A cabinet's rear is closed by two leaves. Design the right one, seen from outside: it carries the lock and must hold the other shut. Datum: centre line and mid-height of the opening, and the outer face.

- Opening 1,058.4 × 523 mm. A 25.4 mm wide post stands on the centre line, its front 20 mm behind the outer face.
- Hinge pins at 529.2 right, 170 up and down. Each hinge has two M5 holes 28 mm inward of the pin, 20 above and below its middle.
- Quarter-turn lock at 33 right, 15 up: 22 mm barrel with flats 20 mm apart.
- The other leaf has two hooks, 170 up and down, 4.76 mm thick. They reach 13 mm past the centre line, between 9 and 19 mm behind the face.
- Someone may pull at the other leaf with 200 N.
- Bought recessed pull, body 47.8 × 105.8 mm.
- 120 a year.

As long as this leaf is locked, neither may open. I make it a tray of 1.52 mm DC01, laser cut, folded and powder coated, 524.7 × 517 mm. That leaves 3 mm all round and between the leaves.

Its flanges are 20 mm deep. They stiffen the sheet, and the one at the free edge closes against the centre post.

That same flange has two notches, 8 mm wide and 12 mm deep, for the hooks. A hook passes through with 1 mm to spare and lies behind the notch's floor. Pulling the other leaf then presses it against this one: 100 N on 4.76 × 1.52 mm is 14 MPa.

The lock's hole has two flats, so turning the key can't turn the barrel. The pull's opening is 86 mm from the centre line, near the free edge where the lever is long. Four 5.5 mm holes take the hinges.

The part in FreeCAD (millimetres):

```python
"""Lock door."""

import FreeCAD as App
import Part
from FreeCAD import Vector

SIDE = 1160
UNDERSIDE, TOP = 110, 780
TUBE = 50.8
TALL_TUBE = 76.2
PLANK_THICKNESS = 20
SHEET = 1.52
CLEAR = SIDE - 2 * TUBE
FRAME_TOP = TOP - PLANK_THICKNESS
SILL, LINTEL = UNDERSIDE + TUBE, FRAME_TOP - TALL_TUBE
MIDDLE = (SILL + LINTEL) / 2
GAP = 3
DOOR, DOOR_DEPTH = (CLEAR / 2 - 1.5 * GAP, LINTEL - SILL - 2 * GAP), 20
DOOR_AT = GAP / 2 + DOOR[0] / 2
HINGE_AXIS = (CLEAR / 2, SIDE / 2 + 6)
HINGE_SPREAD = 340
HINGE_DOOR_SCREWS = [(-28, -20), (-28, 20)]
PULL_CUT = (48, 106)
PULL_AT = 86
LOCK_AT = (33, MIDDLE + 15)
HOOK_NOTCH = (12, 8)
PANEL_PLAY, PANEL_FLAT = 0.4, 1
CLEARANCE = {3: 3.4, 4: 4.5, 5: 5.5, 6: 6.6, 8: 9, 10: 11, 12: 13.5}
FAR = 600


def oblong(wide, high, radius=0):
    """A tall block about the Z axis, with its upright edges rounded."""
    block = Part.makeBox(wide, high, FAR / 2, Vector(-wide / 2, -high / 2, -FAR / 4))
    if radius:
        block = block.makeFillet(radius, [e for e in block.Edges if abs(e.CenterOfMass.z) < 0.01])
    return block


def disc(d):
    return Part.makeCylinder(d / 2, FAR / 2, Vector(0, 0, -FAR / 4))


def keyed_round(d, play=0):
    """A barrel that can't turn in its sheet, or with play its hole."""
    return disc(d + play).common(oblong(d + play - 2 * PANEL_FLAT, 2 * d))


HINGE_HEIGHTS = (MIDDLE - HINGE_SPREAD / 2, MIDDLE + HINGE_SPREAD / 2)


def folded(span, depth, thickness, run):
    """A channel along X, open upward, from -run to run and -span to span; the inside radius is one thickness."""

    def trough(half, bottom, radius):
        block = Part.makeBox(2 * run, 2 * half, depth - bottom, Vector(-run, -half, bottom))
        edges = [e for e in block.Edges
                 if abs(e.CenterOfMass.z - bottom) < 0.01 and abs(e.CenterOfMass.y) > half - 0.01]
        return block.makeFillet(radius, edges)

    return trough(span, 0, 2 * thickness).cut(trough(span - thickness, thickness, thickness))


def tray(wide, high, depth):
    """A face on z = 0, looking down, with four flanges."""
    along_x = folded(high / 2, depth, SHEET, wide / 2 - 2 * SHEET)
    along_y = folded(wide / 2, depth, SHEET, high / 2 - 2 * SHEET)
    along_y.rotate(Vector(0, 0, 0), Vector(0, 0, 1), 90)
    return along_x.fuse(along_y).removeSplitter()


def door(side):
    """Seen from outside, X runs to the left and Y up; Z runs inward from the outer face. side: 1 for the right door.
    The origin is the leaf's middle, 263.85 from the opening's centre line; at() takes a place from that line and a height above the ground."""
    at = lambda x, z: Vector(side * (DOOR_AT - x), z - MIDDLE, 0)
    leaf = tray(*DOOR, DOOR_DEPTH)
    cuts = []
    for z in HINGE_HEIGHTS:
        corner = Vector(min(0, side * DOOR_AT), z - MIDDLE - HOOK_NOTCH[1] / 2, DOOR_DEPTH - HOOK_NOTCH[0])
        cuts.append(Part.makeBox(DOOR_AT, HOOK_NOTCH[1], DOOR_DEPTH, corner))
        for x, dz in HINGE_DOOR_SCREWS:
            cuts.append(disc(CLEARANCE[5]).translated(at(HINGE_AXIS[0] + x, z + dz)))
    cuts.append(oblong(*PULL_CUT, 3).translated(at(PULL_AT, MIDDLE)))
    return leaf.cut(cuts), at


piece, at = door(1)
piece = piece.cut(keyed_round(22, PANEL_PLAY).translated(at(*LOCK_AT)))

result = piece.removeSplitter()
Part.show(result)
```
